An outdoor robot's controls sit on this panel, which closes a 304 x 104 mm opening in its HDPE shell; 50 a year. Positions in mm are from the opening's centre, seen from behind, right and up positive. Eight M5 threads in the shell lie at (±53.3 and ±160, ±60). Holes of 22.3 take the stop button (0, 20), key switch (-65, 20) and brake release (120, 20); 16.2 the charge socket (65, 20); 19.2 with flats 16.2 apart, above and below, the lid lock (-112, 25); 20 two ultrasonic sensors (±78, -34); 5 two sensor leads (±130, -34). M3-size screws pass at (±22, -32), (-97.4, -3), (-112.4, -3), (±137, -25.8) and (±119.7, -30.7). The stop button may be hit with 100 N, from -20 to 40 °C.

Nearly everything here is a hole in a flat plate, so I laser-cut it from 5052 sheet. All the holes come out in one pass, including the lock's two flats, which keep it from turning with the key.

The plate is 340 by 140 mm with 10 mm corners. That laps the opening by 18 mm all round, enough for the screws and a gasket. At 1.5 mm thick, a solid plate of this span gives 0.4 to 0.9 mm under 100 N at its middle, depending on how firmly its edges are held. The holes add to that, so the feel of the stop button is to be tested.

The eight screw holes are 6.6 mm for M5. Over 40 K the plastic shell moves about 0.8 mm against the aluminium at the outer screws, which is just what the holes allow. White powder coating protects the metal and matches a light shell.

CAD program (build123d, mm):

```python
"""Rear panel. Seen from behind the robot: its x runs against the robot's."""

import math
from build123d import *

SIDES = (1, -1)  # left, right
PANEL_W, PANEL_H, PANEL_T, PANEL_Z = 340, 140, 1.5, 500  # rear panel
PANEL_SCREW_INSET = 10
PANEL_R = 10
STOP_PITCH = 15
LOCK_AT = (112, 525)
LOCK_HOLE = (19.2, 16.2)
LOCK_CRANK = 10
LOCK_SWING = 90
LOCK_STOP_Z = 497
CLEAR = {3: 3.4, 4: 4.5, 5: 5.5, 6: 6.6}  # clearance holes, ISO 273
JUNCTION_PITCH = 44
REAR_JUNCTION_Z = 468
DROP_REAR = (130, 466)
WEDGE_ROLL = 16
WEDGE_BORE = 5
WEDGE_SCREWS = ((9, 6), (-9, 6))
BUTTON_Z, BUTTON_HOLE, KEY_SWITCH_X, CHARGE_X, CHARGE_HOLE = 520, 22.3, 65, -65, 16.2
RELEASE_X = -120
SONAR_X, SONAR_Z, SONAR_HOLE = 78, 466, 20
PANEL_SCREWS = [(k * (PANEL_W - 2 * PANEL_SCREW_INSET) / 6, e * (PANEL_H / 2 - PANEL_SCREW_INSET)) for k in (3, 1, -1, -3) for e in SIDES]
CUT = Mode.SUBTRACT


def barrel(d, z0, z1, mode=Mode.ADD):
    with Locations((0, 0, (z0 + z1) / 2)):
        Cylinder(d / 2, abs(z1 - z0), mode=mode)


def bores(places, d, z0, z1):
    """Holes along z, or along the z of each place."""
    with Locations(*places):
        barrel(d, z0, z1, CUT)


def plate(w, h, r, z=0, centre=(0, 0)):
    with BuildSketch(Plane.XY.offset(z)) as outline:
        with Locations(centre):
            RectangleRounded(w, h, r)
    return outline.sketch


def wedge_screws(x, z):
    """x and z of the screws of a left and a right wedge, each rolled so that its sensor looks outward."""
    cos, sin = math.cos(math.radians(WEDGE_ROLL)), math.sin(math.radians(WEDGE_ROLL))
    return [(s * (x + u * cos - v * sin), z + u * sin + v * cos) for s in SIDES for u, v in WEDGE_SCREWS]


SWITCH_XS = (0, KEY_SWITCH_X, RELEASE_X)  # stop button, key switch, brake release
LOCK_THROW = LOCK_CRANK * math.sin(math.radians(LOCK_SWING / 2))
LOCK_WIRE_X = LOCK_AT[0] - LOCK_THROW
LOCK_STOP_SCREWS = [(LOCK_WIRE_X + s * STOP_PITCH / 2, LOCK_STOP_Z) for s in SIDES]

with BuildPart() as panel:
    extrude(plate(PANEL_W, PANEL_H, PANEL_R), amount=PANEL_T)
    bores(PANEL_SCREWS, CLEAR[6], 0, PANEL_T)
    bores([(-x, BUTTON_Z - PANEL_Z) for x in SWITCH_XS], BUTTON_HOLE, 0, PANEL_T)
    bores([(-CHARGE_X, BUTTON_Z - PANEL_Z)], CHARGE_HOLE, 0, PANEL_T)
    bores([(s * SONAR_X, SONAR_Z - PANEL_Z) for s in SIDES], SONAR_HOLE, 0, PANEL_T)
    bores([(s * DROP_REAR[0], DROP_REAR[1] - PANEL_Z) for s in SIDES], WEDGE_BORE, 0, PANEL_T)
    small = [(s * JUNCTION_PITCH / 2, REAR_JUNCTION_Z) for s in SIDES] + wedge_screws(*DROP_REAR) + LOCK_STOP_SCREWS
    bores([(-x, z - PANEL_Z) for x, z in small], CLEAR[3], 0, PANEL_T)
    with BuildSketch():  # two flats keep the lock from turning
        with Locations((-LOCK_AT[0], LOCK_AT[1] - PANEL_Z)):
            Circle(LOCK_HOLE[0] / 2)
            Rectangle(*LOCK_HOLE, mode=Mode.INTERSECT)
    extrude(amount=PANEL_T, mode=CUT)

result = panel.part
```
